A motor's holding brake needs its moving plate. Springs push it against a friction disc, and an electromagnet pulls it back to let the shaft go.

Datum: the magnet's pole face and axis.

- The magnet is 80 mm across. Its coil lies between diameters 42 and 62, with a pole on each side.
- Nine springs of 5 mm diameter press with 22 N each on a 71 mm circle, at 30 degrees and every 40 degrees on.
- Three fixed posts, 6.5 mm across, stand on the same circle at 10, 130 and 250 degrees.
- The disc's lining runs from 52 to 63.5 mm diameter. With the brake on, its face lies 3.0 mm from the pole face, and the plate needs 0.2 mm of that as travel.
- A circlip on the shaft reaches a diameter of 29.4 mm.

Friction puts about 2 N m on the plate. The housing's bore is 88 mm. We build 6,000 brakes a year, and the air inside can be damp.

The plate has to carry magnetic flux from the inner pole to the outer one, so it is soft steel, DC01. At this volume it is pierced and blanked from 3 mm strip, then ground on both faces to 2.8 mm, because its thickness sets the 0.2 mm travel directly. Zinc plating protects it from damp.

At 79 mm across it covers nearly all of the outer pole. The 32 mm bore clears the circlip by 1.3 mm all round.

Three notches, open at the rim, fit round the posts with 0.2 mm of play. They let the plate slide along the axis but not turn. Each takes about 2000 / 35.5 / 3 = 19 N, little for a 2.8 mm edge. The play lets the plate rock by about 0.3 degrees in all. Between the notches the plate is plain, so the springs bear on a flat face.

CAD program (OpenSCAD, mm):

```openscad
// Brake armature. z = 0 is its face toward the magnet, 0.2 mm from the pole face with the brake on; z points to the disc.

$fn = 192;

FACE_SCREW_CIRCLE = 71;
PLATE_D = 79;
PLATE_T = 2.8;
ARMATURE_BORE = 32;
COLLAR_D = 6.5;
COLLAR_ANGLE = 10;
COLLAR_PLAY = 0.2;

module slot(length, d) {
    hull()
        for (x = [-length / 2, length / 2])
            translate([x, 0])
                circle(d = d);
}

module armature() {
    linear_extrude(height = PLATE_T)
        difference() {
            circle(d = PLATE_D);
            circle(d = ARMATURE_BORE);
            // the fixed posts (COLLAR) take the torque in these notches
            for (i = [0 : 2])
                rotate(COLLAR_ANGLE + i * 120)
                    translate([FACE_SCREW_CIRCLE / 2 + 5, 0])
                        slot(10, COLLAR_D + COLLAR_PLAY);
        }
}

armature();
```
